This plate is the foot of a small vertical lift and sits flat on the host machine. Datum: the lift screw's axis (x forward negative) and the plate's underside.

- Host: four M5 screws at x −14, y ±25.5 and x 15.3, y ±19.1, heads not above the top face.
- Back plate, 11 × 50.8 mm, stands on top, centred at x 35. It has M4 threads 8.5 mm deep at y −13, 0 and 13, and takes 3 mm dowels at y ±21, 3.2 mm proud.
- A 6.35 mm rod at x −27.5, y 0 ends 2.5 mm below the top face; its end has an M3 thread.
- A stop block is held by M3 screws from above at x −27.5, y ±20.
- Optional side covers: M3 at x −27.5 and 34.5, 4.7 mm up.
- In a jam the rod pushes down with 300 N and the back plate pulls up with 120 N. When the lift drives down onto the stop block, the block pushes down and the rod pulls up, with about 180 N each.
- Footprint at most 85 × 70 mm; 300 a year.

The underside must stay flat on the host, so every screw head that enters from below has to be sunk. That sets the thickness at 9.5 mm: 5 mm under the M4 heads plus 4.5 mm for the heads themselves. At the rod, a 2.5 mm seat, 3.7 mm of grip and a 3.3 mm head recess add up to the same figure.

The M5 heads sink 5.2 mm into the top, which leaves 4.3 mm under them.

The plate is 74 × 63.5 mm, milled from 6061-T6 in four set-ups (top, underside and two sides) and anodised. The dowel holes go right through at 2.98 mm for a press fit. The stop block's M3 threads also go through. The rod's seat is 6.5 mm wide, a loose fit, because its floor takes the rod's push and the M3 screw from below takes its pull. The front corners are rounded to 3 mm.

The part in FreeCAD (millimetres):

```python
"""Base plate."""

import math
import FreeCAD as App
import Part
from FreeCAD import Vector

PITCH = {1.6: 0.35, 2.5: 0.45, 3: 0.5, 4: 0.7}
CLEAR = {3: 3.4, 4: 4.5, 5: 5.5, 6: 6.6}
SINK = {3: (6, 3.3), 4: (8, 4.5), 5: (9.5, 5.2), 6: (11.5, 6.2)}
DRILL_POINT = 140
RUN_OUT = 3  # pitches of drilled hole under a blind thread
MOUTH = 0.3  # countersink of tapped and reamed holes
EDGE = 0.3  # broken edges
FRAME_FRONT, FRAME_BACK, FRAME_W, FRAME_R = -33.5, 40.5, 63.5, 3
BASE_T = 9.5
BACK_T = 11
BACK_X = FRAME_BACK - BACK_T
JOINT_X = BACK_X + BACK_T / 2
FRAME_SCREW_Y = (-13, 0, 13)
FRAME_M = 4
FRAME_GRIP = 5
DOWEL_Y = 21
DOWEL_PRESS = 2.98
COVER_X, COVER_EDGE, COVER_THREAD = (-27.5, 34.5), 4.7, 5  # M3 holes for optional side covers
MOUNT_HOLES = [(x, s * y) for x, y in ((-14, 25.5), (15.3, 19.1)) for s in (-1, 1)]  # M5 into the host machine
ROD_X = -27.5
ROD_HOLE = 6.5
ROD_SEAT = 2.5
ROD_GRIP = 3.7
STOP_SCREW_Y = 20


def tap_drill(d):
    return round(d - PITCH[d], 2)


def drill_depth(d, thread):
    """Full-diameter depth of the drilled hole for a blind thread."""
    return thread + RUN_OUT * PITCH[d]


def point_length(d):
    return d / 2 / math.tan(math.radians(DRILL_POINT / 2))


def turned(*profile):
    """A round body through (radius, z) corners."""
    points = [Vector(r, 0, z) for r, z in profile]
    face = Part.Face(Part.makePolygon(points + points[:1]))
    return face.revolve(Vector(0, 0, 0), Vector(0, 0, 1), 360)


def tapped_hole(d, thread):
    """A blind thread from z = 0 down: countersunk mouth, thread, drilled run-out and point."""
    r, core, deep = d / 2, tap_drill(d) / 2, drill_depth(d, thread)
    return turned((0, 0), (r + MOUTH, 0), (r, -MOUTH), (r, -thread), (core, -thread), (core, -deep), (0, -deep - point_length(2 * core)))


def lead_in_hole(d, depth, lead=MOUTH):
    """A flat-bottomed or through hole from z = 0 down, with a chamfered mouth."""
    return turned((0, 0), (d / 2 + lead, 0), (d / 2, -lead), (d / 2, -depth), (0, -depth))


plate = Part.makeBox(FRAME_BACK - FRAME_FRONT, FRAME_W, BASE_T, Vector(FRAME_FRONT, -FRAME_W / 2, 0))
front_corners = [
    e for e in plate.Edges
    if abs(e.CenterOfMass.x - FRAME_FRONT) < 0.01 and abs(e.CenterOfMass.z - BASE_T / 2) < 0.01 and e.Length < FRAME_W / 2
]
plate = plate.makeFillet(FRAME_R, front_corners)
rim_edges = [e for e in plate.Edges if abs(e.CenterOfMass.z - BASE_T / 2) > BASE_T / 4]
plate = plate.makeChamfer(EDGE, rim_edges)

for x, y in MOUNT_HOLES:
    plate = plate.cut(lead_in_hole(*SINK[5]).translated(Vector(x, y, BASE_T)))
    plate = plate.cut(Part.makeCylinder(CLEAR[5] / 2, BASE_T, Vector(x, y, 0)))
for y in FRAME_SCREW_Y:
    plate = plate.cut(Part.makeCylinder(CLEAR[FRAME_M] / 2, BASE_T, Vector(JOINT_X, y, 0)))
    plate = plate.cut(Part.makeCylinder(SINK[FRAME_M][0] / 2, BASE_T - FRAME_GRIP, Vector(JOINT_X, y, 0)))
for s in (-1, 1):
    plate = plate.cut(lead_in_hole(DOWEL_PRESS, BASE_T).translated(Vector(JOINT_X, s * DOWEL_Y, BASE_T)))
plate = plate.cut(lead_in_hole(ROD_HOLE, ROD_SEAT).translated(Vector(ROD_X, 0, BASE_T)))
plate = plate.cut(Part.makeCylinder(CLEAR[3] / 2, BASE_T, Vector(ROD_X, 0, 0)))
plate = plate.cut(Part.makeCylinder(ROD_HOLE / 2, BASE_T - ROD_SEAT - ROD_GRIP, Vector(ROD_X, 0, 0)))
for s in (-1, 1):  # M3 through
    plate = plate.cut(lead_in_hole(3, BASE_T).translated(Vector(ROD_X, s * STOP_SCREW_Y, BASE_T)))
for s in (-1, 1):
    for x in COVER_X:
        hole = tapped_hole(3, COVER_THREAD).rotated(Vector(0, 0, 0), Vector(1, 0, 0), -90 * s)
        plate = plate.cut(hole.translated(Vector(x, s * FRAME_W / 2, COVER_EDGE)))

result = plate
Part.show(result)
```
